- Holds the battery of a mobile robot over its rear axle.
- Datum: the battery's centre, x across the vehicle and y along it.
- Battery: 236 mm in x, 168 mm in y, 150 mm high, 8.2 kg. It stands on two foam pads, 160 x 25 mm, 2 mm thick under load, centred at y = ±50.
- Two straps cross the battery over the pads. They are held by M3 screws at (±135, ±50).
- Below: two steel bars along y, at x = ±110, with M3 threads at y = -20 and y = 70. Between them the part hangs free, 10 mm above a sheet roof.
- Load: the battery's weight, with jolts from ruts and hard braking along y.
- Dry, inside a closed body; fitted from above through a hatch. 30 a year.

Braking pushes the battery along y, and the weight hangs between bars 220 mm apart in x. Two upturned lips along x answer both. They stand 0.5 mm off the battery and rise almost 20 mm above the floor, so they stop it sliding, and they stiffen the span like the flanges of a channel.

The tray is 3 mm 5052 aluminium, laser-cut and folded twice, 300 mm wide. At that thickness the strap screws can be tapped straight into the floor: M3 gets six turns, so no loose nuts are needed in a place that hands can't reach from below.

The four screws into the bars lie under the battery, so they are countersunk, and the pads keep it 2 mm above them. Between the pads I cut out a 180 x 60 mm window, because nothing rests there. It ends 7.5 mm short of each pad.

The model, in build123d:

```python
"""Rear tray. Two lips keep the battery from sliding.

The battery's centre, the brief's datum, lies at x = 0, y = 282 here, and z = 0 is the underside of the floor.
"""

import math
from build123d import *

BEND_R = 2
AXLE_Y = 312
NUT_BAR_X = 110
TRAY_T = 3
TRAY_X = 150
TRAY_SCREW_Y = (-50, 40)
BATTERY = (236, 168, 150)
BATTERY_Y = 282
STRAP_Y = (-50, 50)
STRAP_SCREW_X = 135
PITCH = {2: 0.4, 2.5: 0.45, 3: 0.5, 4: 0.7, 5: 0.8, 6: 1, 8: 1.25}
CLEAR = {2: 2.4, 2.5: 2.9, 3: 3.4, 4: 4.5, 5: 5.5, 6: 6.6, 8: 9}
SINK = {3: 5.6, 4: 8.96, 5: 11.2, 8: 17.92}  # heads: DIN 965 M3, ISO 10642 from M4


def sin(a):
    return math.sin(math.radians(a))


def tan(a):
    return math.tan(math.radians(a))


def on_top(points, z):
    """Mouths of holes in a face that looks up."""
    return [Pos(x, y, z) for x, y in points]


def note(p, kind, **what):
    """Keeps a feature with the piece, for its programs."""
    p.__dict__.setdefault("features", []).append({"kind": kind, **what})


def finished(p):
    part = p.part
    part.features = getattr(p, "features", [])
    return part


def outline(points, radius=0):
    """A face through the points; a third number is that corner's radius."""
    corners, path = [Vector(q[0], q[1]) for q in points], []
    for k, q in enumerate(points):
        r, here = q[2] if len(q) > 2 else radius, corners[k]
        back, on = (corners[k - 1] - here).normalized(), (corners[(k + 1) % len(points)] - here).normalized()
        half = back.get_angle(on) / 2
        path.append([here + back * (r / tan(half)), here + (back + on).normalized() * (r / sin(half) - r), here + on * (r / tan(half))] if r else [here])
    edges = []
    for last, this in zip(path[-1:] + path, path):
        if (this[0] - last[-1]).length > 1e-6:
            edges.append(Edge.make_line(last[-1], this[0]))
        if len(this) == 3:
            edges.append(Edge.make_three_point_arc(*this))
    face = Face(Wire(edges))
    return face if face.normal_at().Z > 0 else -face


def broken(points, edge):
    """The section with its square outside corners chamfered."""
    turning = sum(a[0] * b[1] - b[0] * a[1] for a, b in zip(points, points[1:] + points[:1]))
    points, out = points if turning > 0 else points[::-1], []
    for k, q in enumerate(points):
        here = Vector(q[0], q[1])
        back, on = Vector(*points[k - 1][:2]) - here, Vector(*points[(k + 1) % len(points)][:2]) - here
        if edge and len(q) == 2 and q[0] > 0 and on.cross(back).Z > 0 and abs(back.get_angle(on) - 90) < 1 and min(back.length, on.length) > 2.9 * edge:
            out += [tuple(here + way.normalized() * edge)[:2] for way in (back, on)]
        else:
            out.append(q)
    return out


def spun(points, edge=0, at=Location()):
    """A solid of revolution about z, from (radius, z) points."""
    return at * Solid.revolve(Plane.XZ * outline(broken(points, edge)), 360, Axis.Z)


def drill(p, mouths, d, depth, tap=False, blind=False, sink=0, ream=False, flat=False, over=0.5, pitch=None):
    """Holes from the mouths down their -z. A tapped hole is drawn at its major diameter."""
    pitch = (pitch or PITCH[d]) if tap else 0
    core, deep = d - pitch, depth + 3 * pitch * blind
    head = [(0, over), (sink / 2 + over, over), (d / 2, (d - sink) / 2)] if sink else [(0, over), (d / 2, over)]
    foot = [(d / 2, -depth), *([(core / 2, -depth), (core / 2, -deep)] if tap else []), (0, -deep - (0 if flat else 0.3 * core))] if blind else [(d / 2, -depth - 0.5), (0, -depth - 0.5)]
    bit = spun(head + foot)
    add([mouth * bit for mouth in mouths], mode=Mode.SUBTRACT)
    note(p, "holes", mouths=mouths, d=d, core=core, depth=depth, deep=deep, tap=tap, pitch=pitch, blind=blind, sink=sink, ream=ream, flat=flat)


def tapped(p, mouths, m, depth, blind=False, over=0.5, pitch=None):
    drill(p, mouths, m, depth, tap=True, blind=blind, over=over, pitch=pitch)


def sunk(p, mouths, m, depth, over=0.5):
    drill(p, mouths, CLEAR[m], depth, sink=SINK[m], over=over)


def oblong(x0, x1, y0, y1, radius=0):
    return outline([(x0, y0), (x1, y0), (x1, y1), (x0, y1)], radius)


def pierced(face, *cuts):
    return face.cut(*cuts).faces()[0]


def k_factor(t, r):
    return 0.38 if r <= t else 0.43 if r <= 3 * t else 0.5


def allowance(angle, t, r):
    return math.radians(abs(angle)) * (r + k_factor(t, r) * t)


def setback(angle, t, r):
    """From the corner of a sheet's underside to the start of the bend; positive angles fold up."""
    return (r + t * (angle > 0)) * tan(abs(angle) / 2)


def shift(angle, t, r):
    """From that corner to the middle of the bend, in the flat."""
    return setback(angle, t, r) - allowance(angle, t, r) / 2


def sheet(p, flat, t, bends=(), r=BEND_R):
    """Extrudes a blank and folds it. A bend is (point on its line, way toward the flange, angle); the outermost comes first."""
    solid = Solid.extrude(flat, (0, 0, t))
    for at, way, angle in bends:
        way, zone = Vector(*way), allowance(angle, t, r)
        start = Vector(*at) - way * (zone / 2)
        near, far = Plane(start, z_dir=way), Plane(start + way * zone, z_dir=way)
        hinge = Axis(start + Vector(0, 0, t + r if angle > 0 else -r), way.cross(Vector(0, 0, 1 if angle > 0 else -1)))
        base = solid.split(near, Keep.BOTTOM).solids()
        flange = [(Pos(way * -zone) * s).rotate(hinge, abs(angle)) for s in solid.split(far, Keep.TOP).solids()]
        roots = [f for s in flange for f in s.faces() if f.geom_type == GeomType.PLANE and abs(near.to_local_coords(f.rotate(hinge, -abs(angle)).center()).Z) < 1e-5]
        solid = base[0].fuse(*base[1:], *flange, *[Solid.revolve(f.rotate(hinge, -abs(angle)), abs(angle), hinge) for f in roots], tol=1e-5).solids()[0]
    add(solid)
    note(p, "sheet", flat=flat, t=t, bends=list(bends), r=r)


TRAY_SCREWS = [(side * NUT_BAR_X, AXLE_Y + y) for side in (1, -1) for y in TRAY_SCREW_Y]
STRAP_SCREWS = [(side * STRAP_SCREW_X, BATTERY_Y + y) for side in (1, -1) for y in STRAP_Y]

lip = BATTERY[1] / 2 + 0.5 + TRAY_T - shift(90, TRAY_T, TRAY_T)
with BuildPart() as p:
    flat = pierced(oblong(-TRAY_X, TRAY_X, BATTERY_Y - lip - 20, BATTERY_Y + lip + 20, 4), oblong(-90, 90, BATTERY_Y - 30, BATTERY_Y + 30, 10))
    sheet(p, flat, TRAY_T, [((0, BATTERY_Y + side * lip), (0, side), 90) for side in (1, -1)], TRAY_T)
    sunk(p, on_top(TRAY_SCREWS, TRAY_T), 3, TRAY_T)
    tapped(p, on_top(STRAP_SCREWS, TRAY_T), 3, TRAY_T)

result = finished(p)
```
